In a 5 mL throwaway syringe, this piece slides in the barrel and seals the liquid in front of the plunger rod.

Positions are from the rod's flat backing disc, 11.4 mm across, which supports the piece from behind.

- Rod's head, going forwards: a 7.8 mm boss to 1.0 mm; a ribbed neck, 7.6 mm across, to 3.0 mm; a head 9.2 mm across to 4.2 mm, its rear edge rounded 0.2 mm; then a cone to a 4.6 mm flat at 5.0 mm. The piece must go on by a push and stay on under an 8 N pull.
- Barrel: polypropylene, oiled with silicone (friction about 0.08). The bore is 11.94 mm at zero, 12.18 mm after 43.8 mm of travel and 12.22 mm at the rear stop.
- At zero, the barrel's floor starts 4.6 mm ahead of the disc and closes at 20° to a 2.5 mm outlet. As little liquid as possible may stay there.
- Tight at 3 bar; starts at 10 N or less, slides at 5 N or less.
- 5 to 40 °C, one sterilisation by gas or radiation; 20 million a year.

Sealing at the wide end without dragging at the narrow end decides the shape. Two bands, each 1 mm wide over its rounded edges and 12.6 mm across, do the sealing, and an 11 mm waist between them keeps the rest off the wall. The front band sits over the rod's head with 1.7 mm of material behind it, so it is squeezed 19% at zero and 12% at full stroke. In TPE of 45 Shore A, I estimate 45 N of wall force at zero, or about 4 N of drag in the oiled bore. That figure has to be measured.

The front has the floor's 20° cone and lies flat on it. The hollow copies the rod's head. Its 0.7 mm ledge offers about 19 mm², so 8 N presses on it with 0.4 MPa, and a 0.4 mm lead-in helps it over the head.

TPE is injection moulded and needs no cure. Two slides form the waist and part at the bands' inner edges, so no seam crosses a sealing face.

The part in FreeCAD (millimetres):

```python
"""Stopper."""

import FreeCAD as App
import Part
from FreeCAD import Vector
from math import pi, radians, sin, tan

BORE = 12.06  # half way along the scale
BORE_DRAFT = tan(radians(0.16))  # the least that the polished core of the barrel's mould allows, so that the stopper seals all along
CONE = tan(radians(20))  # slope of the floor and of the stopper's front
CAPACITY = 5000
STROKE = CAPACITY / (pi * BORE**2 / 4)
FLOOR_D = BORE - STROKE * BORE_DRAFT  # the bore at zero; evenly spaced ticks read true within 0.03 mL
NECK_D, NECK_L, HEAD_D, HEAD_L, HEAD_FLAT, HEAD_RISE = 7.8, 3.0, 9.2, 1.2, 4.6, 0.8  # snap head; it backs the front band
HEAD_R = 0.2  # the head's ledge is rounded, so that it doesn't cut the stopper's lip
STOPPER_D = 12.6  # free size of the bands: the front one is squeezed 19% at zero and 12% at 5 mL
STOPPER_L, BAND_W, BAND_R, WAIST_D, TIP_D = 4.6, 1.0, 0.4, 11.0, 1.4
LIP_LEAD = 0.4


def half_section(points, rounded):
    """An outline of (radius, z) to revolve about Z; rounded gives corners their radii."""
    vectors = [Vector(x, 0, z) for x, z in points]
    corners = []  # start, middle and end of each corner's arc
    for i, corner in enumerate(vectors):
        radius = rounded.get(points[i])
        if radius is None:
            corners.append((corner, None, corner))
            continue
        back = (vectors[i - 1] - corner).normalize()
        ahead = (vectors[(i + 1) % len(vectors)] - corner).normalize()
        half_angle = back.getAngle(ahead) / 2
        reach = radius / tan(half_angle)
        middle = corner + (back + ahead).normalize() * (radius / sin(half_angle) - radius)
        corners.append((corner + back * reach, middle, corner + ahead * reach))

    edges = []
    for i, (start, middle, end) in enumerate(corners):
        if middle is not None:
            edges.append(Part.Arc(start, middle, end).toShape())
        edges.append(Part.LineSegment(end, corners[(i + 1) % len(corners)][0]).toShape())
    return Part.Face(Part.Wire(edges))


def head_outline():
    """The rod's snap head from the stopper's seat; the stopper's hollow has the same shape."""
    top = NECK_L + HEAD_L + HEAD_RISE
    return [(NECK_D / 2, NECK_L), (HEAD_D / 2, NECK_L), (HEAD_D / 2, NECK_L + HEAD_L), (HEAD_FLAT / 2, top), (0, top)]


def stopper_inside():
    head = head_outline()
    return half_section([(0, 0), (NECK_D / 2 + LIP_LEAD, 0), (NECK_D / 2, LIP_LEAD), *head], {head[1]: HEAD_R})


r, waist = STOPPER_D / 2, WAIST_D / 2
flank = (r - waist) / 2
front_z = STOPPER_L - (r - FLOOR_D / 2) * CONE
tip_z = STOPPER_L + (FLOOR_D - TIP_D) / 2 * CONE
rear_band = [(r, 0), (r, BAND_W)]
groove = [(waist, BAND_W + flank), (waist, front_z - BAND_W - flank)]
front_band = [(r, front_z - BAND_W), (r, front_z)]
side = rear_band + groove + front_band
outside = half_section([(0, 0), *side, (TIP_D / 2, tip_z), (0, tip_z)], dict.fromkeys(side, BAND_R))
stopper = outside.revolve(Vector(0, 0, 0), Vector(0, 0, 1), 360)
hollow = stopper_inside().revolve(Vector(0, 0, 0), Vector(0, 0, 1), 360)

result = stopper.cut(hollow)
Part.show(result)
```
